- Closes the front of a robot joint's drive, holds its shaft seal, and takes the heads of the screws that fix the drive.
- Datum: the front face of the main bearing's outer ring; distances run outward. A collar on that ring, Ø141.6 inside and Ø144 outside, stands 2 mm forward and must centre this part within 0.01 mm a side.
- Inside turns a Ø111 gear ring, and in front of it a Ø112 journal with a lip seal 112×120×3.5.
- The housing, Ø150 with a Ø144.06 bore, ends at 17.7. A 2 mm O-ring on its end face is squeezed to 1.6.
- A turning band passes at 21.1.
- Twelve M5×55 screws on Ø132 must enter threads that start 31 behind the datum by 10 mm. Two M5×45, midway between screws, hold the drive together before it is fitted; they must end just short of that same plane. All fourteen have a sealing coat under the head.
- Water jets. 3,000 a year.

Everything here is round and concentric, so I turn it from 6061-T6 bar and drill it. A pilot of Ø141.58 enters the bearing's collar and keeps the lip seal true to the journal.

The screw lengths fix the head seats: 55 − 31 − 10 = 14 mm out for the twelve, and 14.7 mm for the two holding screws, whose tips then stop 0.7 mm short of the housing's seat. All the heads are sunk in Ø9 counterbores, clear of the turning band. Water reaches them there, and the coat under each head keeps it out of the screw holes.

The seal's seat is Ø120, open to the front, with a small shoulder behind it at Ø117.4 that also clears the gear ring. At the front a flange 1.5 mm thick runs out to Ø150, flush with the housing. Its back face lies 19.3 mm out and squeezes the O-ring against the housing's end. Its front, at 20.8 mm, leaves 0.3 mm to the band.

The model, in CadQuery:

```python
"""Seal ring L. The datum, the front face of the bearing's outer ring, lies at z = 29, and outward is toward smaller z."""

import math
import cadquery as cq

r, band = 75, 8
gear, race, journal = 72, 57.5, 56  # gear and main bearing
screw, screws, gear_circle, gear_length, hold_length = 5, 12, 66, 55, 45
z_race, z_shoulder = 29, 60
CLEAR = {2: 2.4, 2.5: 2.9, 3: 3.4, 4: 4.5, 5: 5.5, 6: 6.6, 8: 9}
HEAD = {2: 3.8, 2.5: 4.5, 3: 5.5, 4: 7, 5: 8.5, 6: 10}
LEAD_IN = 0.5
CLOSE = 0.01  # a side, on the pilots that centre the gear and the encoder rings
BRIGHT_RIM = 1.5  # the seal ring's edge beside the band
COLLAR = 1.2
COLLAR_STEP = 2
SEAL_SECTION = 4
SEAL_WIDTH = 3.5

# what follows from the sizes above
collar = gear - COLLAR
hold_angle = 180 / screws
z_rim = band + 0.2
z_seal = z_rim + 0.7
z_gear_screw = z_shoulder + 2 * screw - gear_length
z_hold_screw = z_shoulder - 0.7 - hold_length


def corners(profile):
    """A turned outline with its chamfers drawn. Points are (r, z) or (r, z, chamfer)."""
    out = []
    for k, (r, z, *more) in enumerate(profile):
        if more:
            for r1, z1, *_ in (profile[k - 1], profile[(k + 1) % len(profile)]):
                part = more[0] / math.hypot(r1 - r, z1 - z)
                out.append((r + (r1 - r) * part, z + (z1 - z) * part))
        else:
            out.append((r, z))
    return out


seat, z1, pilot, step = journal + SEAL_SECTION, z_rim + BRIGHT_RIM, collar - CLOSE, z_race - COLLAR_STEP - 0.2
seal_ring_profile = [
    (seat, z_rim, LEAD_IN), (r, z_rim, 0.2), (r, z1), (gear, z1), (gear, step, 0.3), (pilot, step), (pilot, z_race, 0.4), (race + 1.2, z_race, 0.3),
    (race + 1.2, z_seal + SEAL_WIDTH), (seat, z_seal + SEAL_WIDTH)]

part = cq.Workplane("XZ").polyline(corners(seal_ring_profile)).close().revolve(360, (0, 0, 0), (0, 1, 0))

for count, angle, head_seat in ((screws, 0, z_gear_screw), (2, hold_angle, z_hold_screw)):
    places = cq.Workplane("XY", origin=(0, 0, z_rim)).polarArray(gear_circle, angle, 360, count)
    part = part.cut(places.circle(CLEAR[screw] / 2).extrude(z_race - z_rim))
    part = part.cut(places.circle((HEAD[screw] + 0.5) / 2).extrude(head_seat - z_rim))

result = part
```
